Carrier for a desk robot's turning head. Datum: turning axis at table level; x right, y rear, z up, mm.

- Two bearings 16 × 5, undersides z15.5 and z22.5; the fixed gear around them leaves 20.6 diameter free.
- Motor: shaft x22.4, ears (14.4, ±17.5), face z31.5, on 1 mm rubber; 13 mm pinion below.
- Shell: edge z24.5, inside radius 43; screw faces (±27, ±21), z62.
- Main board z54: holes (±13, −31), (−3, 14.5), (32.4, 0). Rear board z31.5: (−15.8, 32.2), (18.3, 26).
- Cell 10 × 34 × 51.5, on edge, x−20 to −10, base z28.5; swells 0.6.
- Camera bracket z28.5: holes (±6, −27.6). Bezel 16.3 diameter, back y−42.1, z42.
- Rear openings: USB plug 12.6 × 6.8 (x0, z34.7); button 5.8 (x11, z37.1); lamp 3 (x−11, z37.1).
- Base rim: bore 85.7, top z19.7; keep crumbs out.
- 10 N sideways at z95.
- 60,000 yearly.

So many seats at fixed places suit one moulding, which also saves adding up tolerances between pieces. ABS is stiff enough and takes thread-forming screws.

A 2 mm floor with its top at z28.5 is the backbone. The bearing tube hangs from it, about 19.8 mm across, inside the gear. A 2 mm shoulder separates the bearings, which go in from below and above. The side load puts 10 × (95 − 18) / 7 = 110 N on the upper one, or 2.5 MPa on its 2.8 mm gripping land.

Posts, pillars and the cell's pocket all stand up from the floor along the mould's pull. The four shell pillars are cored from below to keep their walls thin. Only the lens seat and the rear panel face sideways, so two slides form them.

A skirt dips 2.4 mm into the base's rim with about 0.5 mm of clearance at the side. That stops crumbs without rubbing.

The model, in CadQuery:

```python
"""Chassis."""

import math
import cadquery as cq

WALL = 2.0  # usual moulded wall
RIB = 1.4
DRAFT = 0.7  # degrees, on ribs and bosses
LEAD_IN = 0.4
ROOT_ROUND = 0.6  # at the roots of bosses
GLUE_GAP = 0.1
SMALL_SCREW = (2.2, 6.5, 4.2, 1.8)
SMALL_PILOT = 1.75
SMALL_BOSS = 4.6
BIG_CLEAR = 3.3
BIG_BOSS = 5.4
SHELL_LOW, SHELL_TOP = 24.5, 76.5
FLANK = [(45.1, 16), (45, SHELL_LOW), (44.7, 32), (43.9, 45), (42.6, 57.5), (41.8, 63), (40.4, 67.6), (38.3, 71.1), (35.2, 74.1), (31.3, SHELL_TOP)]  # radius, height
SHELL_GAP = 0.1  # to the chassis
LENS_Z = 42.0
ARCH_R, ARCH_FLARE = 12.9, 10.0
PANEL_W, PANEL_TOP, PANEL_R = 35.0, 43.5, 5.0  # rear panel
PILLARS = [(x, y) for x in (-27, 27) for y in (-21, 21)]  # the shell's screws
PILLAR_TOP, PILLAR_D, PILLAR_BORE, PILLAR_SOCKET = 62.0, 8.6, 6.0, 0.8
MODULE = 0.7
GEAR_TEETH = 48
PINION_TEETH = 16
CENTRES = MODULE * (GEAR_TEETH + PINION_TEETH) / 2
BEARING = (8.0, 10.6, 11.0, 16.0, 5.0)  # 688: bore, inner ring, outer ring's bore, outside, width
BEARING_Z = (15.5, 22.5)
PRESS = 0.09  # interference on the diameter of the bearings' seats
TUBE_D, TUBE_SHOULDER, SEAT_LAND = 19.8, 13.6, 2.8  # the seats grip over this land and are drafted beyond it
MOTOR_Z = 31.5  # the face of the motor's ears
CAN_OFFSET = 8
EAR_PITCH = 35
EAR_T = 0.8
EARS = [(CENTRES - CAN_OFFSET, y) for y in (-EAR_PITCH / 2, EAR_PITCH / 2)]
DAMPER, DAMPER_SQUEEZE = (10.2, 4.1, 1.0), 0.15  # outside, bore, thickness
BAND_LOW, BAND_INSET = 21.1, 0.8
SKIRT = [(44.2, BAND_LOW), (43.4, 20.3), (42.35, 20.3), (42.3, 17.3)]  # radius, height; it dips into the base
NOTCH_W = 1.5
FLOOR = 28.5  # its top
LINING = 4.0  # the chassis' inside, under the flank
LAP = 1.6  # of arch and panel behind the shell
ARCH_BACK = -35.5  # the floor is open from here to the arch
PANEL_IN, PANEL_T, PANEL_RECESS = 36.5, 1.8, (31.0, 29.5, 41.7)  # recess: width, foot, top
BEZEL_D = 16.3
LENS_SEAT = -42.1
WINDOW_D = 8.6
BRACKET_SCREWS = [(x, -27.6) for x in (-6, 6)]
BRACKET_T = 1.8
BRACKET_KEY = (1.6, -26.5, -22.0)
CELL_T = 10
CELL_L = 51.5
CELL_BOARD = 4.5
CELL_X = -20
CELL_PAD, CELL_BUFFER, BUFFER_SQUEEZE = (28, 20, 1.0), (22, 8, 1.5), 0.4  # foam tape at its side; foam at its front end and top: length, width, thickness
CRADLE_L, CRADLE_H, CRADLE_T, CELL_SWELL = 30, 24.5, 1.8, 0.6  # the pocket's walls, and the room for the pouch to swell
BOARD_T = 1.6
BOARD_PLAY = 0.15
MAIN_Z = 54.0
REAR_Z = 31.5
REAR_OUTLINE = [(-19, 28.4), (-7.5, 28.4), (-7.5, 21.8), (8, 21.8), (11, 23.3), (21, 23.3), (21, 36.2), (-19, 36.2)]
FRONT_POSTS, REAR_POSTS = [(x, -31) for x in (-13, 13)], [(-3, 14.5), (32.4, 0)]  # under the main board
REAR_SCREWS, REAR_GUIDES = [(-15.8, 32.2), (18.3, 26)], (29, 35)  # the rear board slides in between two ribs
POST_D, POST_CORE = 4.8, 2.6
USB_AT = (0, 33.9)
USB_SHELL = (8.94, 3.26, 6.8)
USB_PLUG = (12.6, 6.8)
USB_Z = REAR_Z + BOARD_T + USB_SHELL[1] / 2
SWITCH_AT = (11, 31.7)
SWITCH_AXIS = 4.0
CONTROLS_Z = REAR_Z + BOARD_T + SWITCH_AXIS
BUTTON_D = 5.8
LAMP_X = -11
PIPE_D = 3.0


def sin(degrees):
    return math.sin(math.radians(degrees))


def cos(degrees):
    return math.cos(math.radians(degrees))


def tan(degrees):
    return math.tan(math.radians(degrees))


def beside(points, inset):
    """The points of a smooth curve that runs inset to the left of the one through these."""
    along = [0.0]
    for a, b in zip(points, points[1:]):
        along.append(along[-1] + math.dist(a, b))
    curve = cq.Edge.makeSpline([cq.Vector(*p) for p in points], parameters=along)
    ways = [curve.tangentAt(s, mode="parameter") for s in along]
    return [(u - inset * t.y, v + inset * t.x) for (u, v), t in zip(points, ways)]


def turned(points):
    """A solid of revolution about z from (radius, height) corners."""
    return cq.Workplane("YZ").polyline(points).close().revolve(360, (0, 0, 0), (0, 1, 0))


def spread(points, body):
    """Copies of a body at these places."""
    copies = [body.val().moved(cq.Location((x, y, 0))) for x, y in points]
    return cq.Workplane(obj=cq.Compound.makeCompound(copies))


def boss(points, d, root, tip, draft=DRAFT):
    """Round bosses or core pins, d across at the tip and drafted from there to the root."""
    wide = d / 2 + abs(tip - root) * tan(draft)
    return spread(points, turned([(0, root), (wide, root), (d / 2, tip), (0, tip)]))


def pillar(points, d, root, tip, draft=DRAFT, blend=ROOT_ROUND):
    """Bosses that stand on a flat floor, with a round at the root."""
    wide = d / 2 + abs(tip - root) * tan(draft)
    way = math.copysign(1, tip - root)
    sole = root - 0.2 * way
    reach = blend * tan(45 - draft / 2)  # from the corner to the ends of the round
    body = (
        cq.Workplane("YZ")
        .moveTo(0, sole)
        .lineTo(wide + 1.1 * blend, sole)
        .lineTo(wide + 1.1 * blend, root)
        .lineTo(wide + reach, root)
        .tangentArcPoint((wide - reach * sin(draft), root + way * reach * cos(draft)), relative=False)
        .lineTo(d / 2, tip)
        .lineTo(0, tip)
        .close()
        .revolve(360, (0, 0, 0), (0, 1, 0))
    )
    return spread(points, body)


def pin(points, d, z0, z1):
    return cq.Workplane("XY", origin=(0, 0, z0)).pushPoints(points).circle(d / 2).extrude(z1 - z0)


def block(x0, x1, y0, y1, z0, z1):
    return cq.Workplane("XY").box(x1 - x0, y1 - y0, z1 - z0, centered=False).translate((x0, y0, z0))


def rib(x0, x1, y0, y1, root, tip, draft=DRAFT):
    """A drafted rib with this rectangle at its root."""
    lose = 2 * abs(tip - root) * tan(draft)
    length, width = abs(x1 - x0), abs(y1 - y0)
    return (
        cq.Workplane("XY", origin=((x0 + x1) / 2, (y0 + y1) / 2, root))
        .rect(length, width)
        .workplane(offset=tip - root)
        .rect(length - lose, width - lose)
        .loft(ruled=True)
    )


def layer(z0, z1):
    return block(-60, 60, -60, 60, z0, z1)


def skin(inset=0.0):
    """The body's flank and shoulder as one solid, inset under the outside."""
    points = beside(FLANK, inset)
    return (
        cq.Workplane("YZ")
        .moveTo(*points[0])
        .spline(points[1:], includeCurrent=True)
        .lineTo(0, points[-1][1])
        .lineTo(0, points[0][1])
        .close()
        .revolve(360, (0, 0, 0), (0, 1, 0))
    )


def arch(grow=0.0, flared=True):
    """The arch round the lens, as a prism through the front."""
    r, lean = ARCH_R + grow, 1.2 if flared else 7
    foot = r / cos(lean) + (LENS_Z - SHELL_LOW) * tan(lean)
    side = (r * cos(lean), LENS_Z + r * sin(lean))
    face = (
        cq.Workplane("XZ", origin=(0, -30, 0))
        .moveTo(-side[0], side[1])
        .threePointArc((0, LENS_Z + r), side)
    )
    if flared:
        reach = (ARCH_FLARE - grow) * tan(45 - lean / 2)  # from the corner to the ends of the flare
        flare = (foot - reach * sin(lean), SHELL_LOW + reach * cos(lean))
        wide = foot + 1.2 * ARCH_FLARE
        face = (
            face.lineTo(*flare)
            .tangentArcPoint((foot + reach, SHELL_LOW), relative=False)
            .lineTo(wide, SHELL_LOW)
            .lineTo(wide, SHELL_LOW - 1)
            .lineTo(-wide, SHELL_LOW - 1)
            .lineTo(-wide, SHELL_LOW)
            .lineTo(-foot - reach, SHELL_LOW)
            .tangentArcPoint((-flare[0], flare[1]), relative=False)
        )
    else:
        face = face.lineTo(foot, SHELL_LOW).lineTo(-foot, SHELL_LOW)
    return face.close().extrude(20)


def panel(grow=0.0):
    """The rear panel, as a prism through the back whose inner face is flat and drafted."""
    half, top = PANEL_W / 2 + grow, PANEL_TOP + grow
    foot = half + (top - SHELL_LOW) * tan(1.5)
    inside = cq.Plane(origin=(0, PANEL_IN, CONTROLS_Z), xDir=(1, 0, 0), normal=(0, cos(DRAFT), -sin(DRAFT)))
    return (
        cq.Workplane("XZ", origin=(0, 50, 0))
        .polyline([(-foot, SHELL_LOW - 1), (foot, SHELL_LOW - 1), (half, top), (-half, top)])
        .close()
        .extrude(20)
        .edges("|Y")
        .edges(">Z")
        .fillet(PANEL_R + grow)
        .cut(cq.Workplane(inside).rect(100, 100).extrude(-20))
    )


def lens_tool():
    """The bezel's seat and the camera's hole, drawn from the front."""
    r, hole = BEZEL_D / 2 + GLUE_GAP, WINDOW_D / 2 + GLUE_GAP
    seat = cq.Workplane("XZ", origin=(0, LENS_SEAT, LENS_Z))
    return seat.circle(r).extrude(4).union(seat.circle(hole).extrude(-3))


def panel_tool():
    """The rear recess with the holes for socket, button and light pipe."""
    width, low, top = PANEL_RECESS
    face, mouth = PANEL_IN + PANEL_T, USB_AT[1] + USB_SHELL[2] / 2
    sections = []
    for depth in (8, 0):
        more = depth * tan(1.5)
        section = cq.Sketch().rect(width + 2 * more, top - low + 2 * more).vertices().fillet(PANEL_R - 1.5 + more)
        sections.append(section.moved(cq.Location((0, 0, -depth))))
    recess = cq.Workplane("XZ", origin=(0, face, (low + top) / 2)).placeSketch(*sections).loft(ruled=True)

    rear = cq.Workplane("XZ", origin=(0, face, 0))
    plug = rear.moveTo(USB_AT[0], USB_Z).rect(*USB_PLUG).extrude(face - mouth - 0.1).edges("|Y").fillet(2.5)
    through = PANEL_T + 0.5
    socket = rear.moveTo(USB_AT[0], USB_Z).slot2D(USB_SHELL[0] + 0.6, USB_SHELL[1] + 0.6).extrude(through)
    button = rear.moveTo(SWITCH_AT[0], CONTROLS_Z).circle(BUTTON_D / 2 + 0.35).extrude(through)
    pipe = rear.moveTo(LAMP_X, CONTROLS_Z).circle((PIPE_D + GLUE_GAP) / 2).extrude(through)
    return recess.union(plug).union(socket).union(button).union(pipe)


def arch_room():
    """The hollow behind the arch, open through the floor."""
    room = block(-30, 30, -20, 0, -10, 40).rotate((0, 0, 0), (1, 0, 0), DRAFT * 3).translate((0, ARCH_BACK, FLOOR))
    return arch(LAP, flared=False).intersect(room)


def bearing_seats():
    r, shoulder = (BEARING[3] - PRESS) / 2, TUBE_SHOULDER / 2
    low, mid, high = BEARING_Z[0], BEARING_Z[0] + BEARING[4], BEARING_Z[1]
    lower = [(r + LEAD_IN, low), (r + 0.07, low + LEAD_IN), (r, mid - SEAT_LAND), (r, mid)]
    upper = [(r, high), (r, high + SEAT_LAND), (r + 0.07, FLOOR - LEAD_IN), (r + LEAD_IN, FLOOR)]
    return turned([(0, low), *lower, (shoulder, mid), (shoulder - 0.03, (mid + high) / 2), (shoulder, high), *upper, (0, FLOOR)])


def cell_pocket():
    """Walls on all four sides of the cell. The rear ones bear on the pouch's shoulders and leave its protection board free."""
    left, right, top = CELL_X - CELL_PAD[2] + 0.05, CELL_X + CELL_T + CELL_SWELL, FLOOR + CRADLE_H
    front, rear, middle = -CELL_L / 2 - CELL_BUFFER[2] + BUFFER_SQUEEZE, CELL_L / 2 - CELL_BOARD + 0.2, CELL_X + CELL_T / 2
    fence, post = MAIN_Z + BOARD_T + 1, FRONT_POSTS[0]
    return [
        rib(left - CRADLE_T, left, -CRADLE_L / 2, CRADLE_L / 2, FLOOR, top),
        *[rib(left - 7, left - 1, side * 8, side * (8 + RIB + 0.1), FLOOR, top - 5) for side in (-1, 1)],
        rib(left - 1, right, front - CRADLE_T, front, FLOOR, top),
        rib(post[0] - 1.5, post[0] + 1.5, post[1], front - 1, FLOOR, top - 0.5),
        rib(right, right + CRADLE_T, -17, -9, FLOOR, top - 3),
        rib(right, right + CRADLE_T, 9, rear + CRADLE_T, FLOOR, fence),
        rib(right + 1, REAR_POSTS[0][0], REAR_POSTS[0][1] - 0.9, REAR_POSTS[0][1] + 0.9, FLOOR, top),
        rib(middle + 2.5, right + 1, rear, rear + CRADLE_T, FLOOR, top),
        rib(left - 3, middle - 2.1, rear, rear + CRADLE_T, FLOOR, top)]


def make_chassis():
    under, seat = FLOOR - WALL, MOTOR_Z - DAMPER[2] + DAMPER_SQUEEZE
    posts = FRONT_POSTS + REAR_POSTS

    # floor, and the pilot for the shell
    chassis = skin(WALL + SHELL_GAP).intersect(
        layer(SHELL_LOW - 1, FLOOR).union(arch(LAP, flared=False)).union(panel(LAP)))
    # band, arch and rear panel
    chassis = chassis.union(skin(BAND_INSET).intersect(
        layer(BAND_LOW, SHELL_LOW - SHELL_GAP).union(arch(-SHELL_GAP)).union(panel(-SHELL_GAP))))
    chassis = chassis.union(turned([(0, BAND_LOW), *SKIRT, (0, SKIRT[-1][1])]))
    chassis = chassis.cut(skin(LINING).intersect(
        layer(0, under).union(block(-30, 30, -50, -30, FLOOR, 70)).union(arch_room())))
    notch = (
        cq.Workplane("XZ", origin=(0, -SKIRT[2][0] - 0.1, BAND_LOW - 5 / 2))
        .rect(NOTCH_W, 5)
        .extrude(6)
        .edges("|Y")
        .edges(">Z")
        .fillet(NOTCH_W / 3)
    )
    chassis = chassis.cut(notch)

    # Bearing tube and motor seats
    chassis = (
        chassis.union(pillar([(0, 0)], TUBE_D - 0.3, under, BEARING_Z[0]))
        .cut(bearing_seats())
        .cut(pin([(CENTRES, 0)], MODULE * (PINION_TEETH + 4), under, FLOOR))
        .union(boss(EARS, DAMPER[0] - 0.1, FLOOR, seat).cut(boss(EARS, DAMPER[0] - 2.3, seat, FLOOR)))
        .union(pillar(EARS, SMALL_BOSS, under, under - 1.2))
        .union(boss(EARS, BIG_BOSS, FLOOR, seat))
        .union(boss(EARS, DAMPER[1] - 0.1, seat, MOTOR_Z + EAR_T - 0.1))
    )

    # Pillars for the shell, posts and bosses for the boards and the bracket
    chassis = (
        chassis.union(pillar(PILLARS, PILLAR_D, FLOOR, PILLAR_TOP + PILLAR_SOCKET, 0.6))
        .cut(boss(PILLARS, BIG_BOSS + 0.3, PILLAR_TOP + PILLAR_SOCKET, PILLAR_TOP, 15))
        .union(pillar(posts, POST_D, FLOOR, MAIN_Z))
        .union(pillar(REAR_SCREWS, SMALL_BOSS, FLOOR, REAR_Z))
        .union(pillar(BRACKET_SCREWS, SMALL_BOSS, under, under - 3.5))
        .union(rib(-BRACKET_KEY[0] / 2, BRACKET_KEY[0] / 2, *BRACKET_KEY[1:], FLOOR, FLOOR + BRACKET_T))
    )
    for edge, out in ((min(REAR_OUTLINE)[0], -1), (max(REAR_OUTLINE)[0], 1)):
        chassis = chassis.union(
            rib(edge + out * (BOARD_PLAY - 0.05), edge + out * (BOARD_PLAY + RIB), *REAR_GUIDES, FLOOR, REAR_Z + BOARD_T))
    for wall in cell_pocket():
        chassis = chassis.union(wall)

    # Holes
    return (
        # what is cored from below: the pillars' wells and the board posts
        chassis.cut(boss(PILLARS, PILLAR_BORE, under - 1, PILLAR_TOP - WALL, 0.6))
        .cut(boss(posts, POST_CORE, under - 1, MAIN_Z - SMALL_SCREW[1] - 1.2))
        .cut(pin(PILLARS, BIG_CLEAR, PILLAR_TOP - WALL, PILLAR_TOP))
        .cut(boss(posts, SMALL_PILOT - 0.08, MAIN_Z, MAIN_Z - SMALL_SCREW[1] + 0.4))
        .cut(pin(EARS + REAR_SCREWS + BRACKET_SCREWS, SMALL_PILOT, under - 4, MOTOR_Z + 2))
        .cut(lens_tool())
        .cut(panel_tool())
    )


result = make_chassis()
```
